In a mine circuit breaker, a spring-driven cam straightens a two-link toggle and so shuts the contacts. I need the roller that runs on that cam. It turns on an 8 mm steel pin at the toggle's knee, between two links whose inner faces are 8.4 mm apart. The cam is hardened, 8 mm thick and in the roller's plane.

The pin's axis stands 32.6 mm from the cam shaft's axis with the contacts open, and 52.4 mm with them shut. The cam's track will be cut to suit your roller, but the cam must keep 10 mm of metal round its 16 mm shaft.

The spring stores 19 J. If all of it went into this 19.8 mm of lift, the force would average 960 N; design for 1 kN. A closing takes about 60 ms. When the breaker trips, the roller can drop off the end of the track. We build 300 a year.

Contact pressure decides the material. I choose 20 mm diameter and 8 mm width, the cam's own thickness. With the contacts shut, the roller then runs on a track of 42.4 mm radius, and 1 kN gives √(1000 × 115,000 / (π × 8 × 8.1)) = 750 MPa. Mild steel would dent, so the roller is case-hardened 16MnCr5.

It is turned with stock left on, hardened, then ground in the bore and outside, because hardening distorts it.

The track grips at 10 mm radius while the pin's friction acts at 4 mm, so the roller turns instead of skidding. The cam's foot comes to 22.6 mm radius, which leaves 14.6 mm of metal round its shaft.

The bore is 8.1 mm, 0.1 mm loose on the pin. The width leaves 0.2 mm to each link. Pressure on the pin is only 1000 / (8 × 8) = 16 MPa. Black oxide finishes it.

CAD program (OpenSCAD, mm):

```openscad
// Roller: a plain ring. The pin's axis is z, and one end face lies on z = 0.

$fn = 96;

ROLLER_R = 10;

outside = 2 * ROLLER_R;
bore = 8.1;
length = 8;
eps = 0.01;

// A round step on the piece's own z axis.
module barrel(d, start, end) {
    translate([0, 0, start])
        cylinder(d = d, h = end - start);
}

difference() {
    barrel(outside, 0, length);
    barrel(bore, -eps, length + eps);
}
```
